The slide of a crawler's camera lift runs on a 12 mm ground steel rod. At its tail a roller under the rod carries the vertical load and sets the height. What is missing is a bush that steadies the tail sideways without taking load from the roller.

It sits in a 14 mm bore in the aluminium slide, against a shoulder; the roller's edge begins 9.7 mm from that shoulder. The bore is open towards the roller, so the bush must stay put by itself.

Side knocks reach about 50 N. Travel is 120 mm at a slow pace, with damp and some grit in spite of a wiper. One per crawler, 240 a year.

This bush should normally not touch the rod. I bore it 12.3 mm, which leaves 0.15 mm all round before pressing; a closer fit would share the load with the roller and add friction.

The outside is 14.06 mm, a press fit of 0.06 in the 14 mm bore, enough for a plastic sleeve to hold itself against the shoulder. The bore closes by about as much and still runs clear.

Length is 8 mm, which ends 1.7 mm short of the roller. A 50 N knock then presses with 50 / (12 × 8) = 0.5 MPa, little for acetal. That material slides on steel without grease and doesn't swell much in water. The sleeve is turned from rod, with 0.2 mm chamfers to start it in the bore.

The part in FreeCAD (millimetres):

```python
"""Tail bush. Runs clear of the rod, and takes only side loads and jolts."""

import FreeCAD as App
import Part
from FreeCAD import Vector

ROD_D = 12
SLIDER_BUSH = (14, 8)


def spun(profile):
    """The solid that a profile of (radius, z) sweeps about z."""
    corners = [Vector(r, 0, z) for r, z in profile]
    face = Part.Face(Part.makePolygon(corners + corners[:1]))
    return face.revolve(Vector(0, 0, 0), Vector(0, 0, 1), 360)


def sleeve(bore, outside, z0, z1, edge=0.2):
    a, b = bore / 2, outside / 2
    return [(a + edge, z0), (b - edge, z0), (b, z0 + edge), (b, z1 - edge), (b - edge, z1), (a + edge, z1), (a, z1 - edge), (a, z0 + edge)]


profile = sleeve(ROD_D + 0.3, SLIDER_BUSH[0] + 0.06, 0, SLIDER_BUSH[1])

result = spun(profile)
Part.show(result)
```
